- Closes the top of a robot's base all round, under a scanning lidar.
- Datum: floor under the axle's midpoint, x left, y rear.
- Below it the skirt ends at 138 mm height, with the outline |x/238|^3.8 + |y/222|^3.8 = 1.
- The lidar's underside is at 186 mm, and it looks out just above that: the cover must stay below.
- A steel riser, x = ±125 and y = -75 to 135, passes up through the middle.
- M4 standoffs end 182 mm high at (±95, -120), (±95, 178) and (±210, ±30). The outer four also hold side covers that rest on top.
- The deck inside reaches to 14 mm from the outline, at 159 to 162 mm height.
- Visible, white, wiped daily. 150 a year.

The cover has a fixed ceiling: standoffs at 182 mm and a lidar at 186 mm. A 3 mm sheet on the standoffs ends at 185 mm and leaves 1 mm. That suits vacuum-formed ABS, which also pays at 150 a year because it needs only a one-sided tool.

The wall starts 0.6 mm above the skirt and leans in by 9 degrees, with a 5 mm round at the top. That releases it easily from the tool and still clears the deck's edge by about 7 mm.

A routed opening of 256 x 216 mm passes the riser with 3 mm all round. The cover therefore drops on from above after the riser is bolted down. Eight holes of 5.5 mm take shoulder screws whose shoulders bottom on the standoffs, so the plastic is held without being squeezed. The holes are drilled in a jig and the cover is painted white.

The model, in CadQuery:

```python
"""Base cover."""

import math
import cadquery as cq

SIDES = (1, -1)  # left, right
WALL = 3  # of the formed shells
SKIN_HOLE = 5.5
BASE_FULL = 3.8  # fullness of the plan: 2 is an ellipse, 6 nearly a square
BASE_HALF, BASE_DEPTH = 238, 222  # at the seam
SEAM_Z = 138
COVER_TOP = 185
SEAM_GAP = 0.6
COVER_DRAFT = 9
COVER_ROUND = 5
EAR_SCREW_X, EAR_SCREW_Y = 210, 30
COVER_SCREWS = [(x, y) for x in (-95, 95) for y in (-120, 178)] + [(s * EAR_SCREW_X, t * EAR_SCREW_Y) for s in SIDES for t in SIDES]
PAST = 24
RISER_HALF = 125
RISER_FRONT = -75
RISER_REAR = 135


def tan(degrees):
    return math.tan(math.radians(degrees))


def full(value, n):
    return math.copysign(abs(value) ** (2 / n), value)


def spaced(fine, count, inset):
    """Points at even steps along a fine polygon, set in to its left."""
    run = [0]
    for a, b in zip(fine, fine[1:]):
        run.append(run[-1] + (b - a).Length)
    points = []
    i = 0
    for k in range(count):
        s = run[-1] * k / count
        while i < len(fine) - 2 and run[i + 1] <= s:
            i += 1
        way = (fine[i + 1] - fine[i]).normalized()
        points.append(fine[i] + way * (s - run[i]) + cq.Vector(-way.y, way.x, 0) * inset)
    return points


def base_plan(inset, z=0):
    """The base's outline at its seam, set in."""
    turns = [math.pi * (0.5 + k / 1000) for k in range(2001)]
    fine = [cq.Vector(BASE_HALF * full(math.cos(t), BASE_FULL), BASE_DEPTH * full(math.sin(t), BASE_FULL), z) for t in turns]
    edge = cq.Edge.makeSpline(spaced(fine, 48, inset), periodic=True, parameters=list(range(49)))
    return cq.Wire.assembleEdges([edge])


def tub_body(floor, draft, corner, inset):
    """Skirt or base cover as a solid, from its floor to past the seam."""
    way = 1 if floor < SEAM_Z else -1
    levels = (floor + way * inset, SEAM_Z + way * PAST)
    plans = [base_plan(inset / math.cos(math.radians(draft)) + way * (SEAM_Z - z) * tan(draft), z) for z in levels]
    body = cq.Workplane(obj=cq.Solid.makeLoft(plans, True))
    return body.faces("<Z" if way > 0 else ">Z").edges().fillet(corner - inset)


def cover_body(inset):
    return tub_body(COVER_TOP, COVER_DRAFT, COVER_ROUND, inset)


def cover_opening():
    return (
        cq.Workplane("XY", origin=(0, (RISER_FRONT + RISER_REAR) / 2, COVER_TOP))
        .rect(2 * RISER_HALF + 6, RISER_REAR - RISER_FRONT + 6)
        .extrude(-WALL - 1)
        .edges("|Z")
        .fillet(5)
    )


above_seam = (
    cq.Workplane("XY", origin=(0, 0, SEAM_Z + SEAM_GAP))
    .rect(3 * BASE_HALF, 3 * BASE_DEPTH)
    .extrude(COVER_TOP - SEAM_Z + PAST)
)
screw_holes = (
    cq.Workplane("XY", origin=(0, 0, COVER_TOP))
    .pushPoints(COVER_SCREWS)
    .circle(SKIN_HOLE / 2)
    .extrude(-WALL - 1)
)

result = (
    cover_body(0)
    .intersect(above_seam)
    .cut(cover_body(WALL))
    .cut(cover_opening())
    .cut(screw_holes)
)
```
